- Holds one side of a fixed tray in front of a toy waitress. It doesn't move.
- Datum: the shoulder, at the top face of a 2.5 mm shoulder deck. The deck offers a tab 9 mm long and 2.5 mm thick, projecting 2.5 mm sideways, with the middle of its top edge on the datum.
- The tray is 2.5 mm thick and 40 mm long. Its underside lies 19.5 mm below the datum and its centre 47.3 mm ahead. At that centre it has a slot 8.9 mm long and 2.4 mm wide.
- A solar panel above the tray ends 73.1 mm ahead of the datum; nothing should show beyond it.
- Load per arm: 0.07 N from tray and panel, plus 0.18 N at the panel's front edge. More would tip the toy.
- One shape for left and right, assembled by hand.
- 40,000 a year, for dry indoor use.

The load is tiny and lies in the plane of the arm, which suits a flat 2.5 mm plywood profile. Laser cutting gives the curved outline, and the same piece fits either side.

At the shoulder, an 8.9 × 2.4 mm slot presses over the deck's tab. A 15.4 mm disc round it leaves about 3.2 mm of wood at each end of the slot.

The forearm's top is level with the tray's underside. A 9 mm tab rises into the tray, and a step 0.1 mm behind the tray's rear edge locates it before the elbow.

The forearm is 6.2 mm deep. At the elbow the moment is about 0.18 × 56 + 0.07 × 31 = 12 N mm, so stress is 12 / 16 = 0.8 MPa. The fingers taper to 3.4 mm and end 68 mm ahead, hidden under the panel.

The part in CadQuery (millimetres):

```python
"""Arm. x runs to the rear, y up from the deck's top."""

import cadquery as cq

T = 2.5  # sheet: set to each batch as measured, so that slot, tab and step follow it
GRIP = 0.1  # a slot is this much smaller than its tab
TAB = 9  # length of the deck's tab and of the arm's own
TAB_CHAMFER = 0.35
EASE = 0.1  # gap between the tray's rear edge and the step
SHOULDER_D = 15.4
UPPER_ARM = [(-7.4, -2.9), (-15.4, -16.4), (-10.6, -22.2), (-2.3, -8.1)]
ELBOW, ELBOW_D = (-16.6, -21.8), 12.6
FOREARM_TOP, FOREARM_BOTTOM = -19.5, -25.7
WRIST_Y, FINGER_Y, FINGER_H = -53.3, -68, 3.4
PALM = [(-54.8, -26.7), (-58, -27), (-63, -25.6)]
TRAY_L = 40
TRAY_Y = -47.3


def tab(width, length):
    """A strip whose ends are tabs, with their corners broken to find the slots."""
    strip = cq.Workplane("XY").box(width, length, T, centered=(True, True, False))
    return strip.edges("|Z").chamfer(TAB_CHAMFER)


finger, heel = (FINGER_Y, FOREARM_TOP - FINGER_H), TRAY_Y + TRAY_L / 2 + EASE  # the tray ends at a step before the elbow
forearm = (
    cq.Workplane("XY")
    .polyline([finger, (FINGER_Y, FOREARM_TOP), (heel, FOREARM_TOP), (heel, FOREARM_TOP + T), (ELBOW[0], FOREARM_TOP + T),
               (ELBOW[0], FOREARM_BOTTOM), (WRIST_Y, FOREARM_BOTTOM)])
    .spline([*PALM, finger], includeCurrent=True)
    .close()
    .extrude(T)
)
elbow = cq.Workplane("XY").center(*ELBOW).circle(ELBOW_D / 2).extrude(T)
upper_arm = cq.Workplane("XY").polyline(UPPER_ARM).close().extrude(T)
shoulder = cq.Workplane("XY").center(0, -T / 2).circle(SHOULDER_D / 2).extrude(T)
slot = cq.Workplane("XY").center(0, -T / 2).rect(TAB - GRIP, T - GRIP).extrude(T)

arm = (
    forearm
    .union(elbow)
    .union(upper_arm)
    .union(tab(TAB, 2 * T).translate((TRAY_Y, FOREARM_TOP, 0)))  # for the tray
    .union(shoulder)
    .cut(slot)
)

result = arm
```
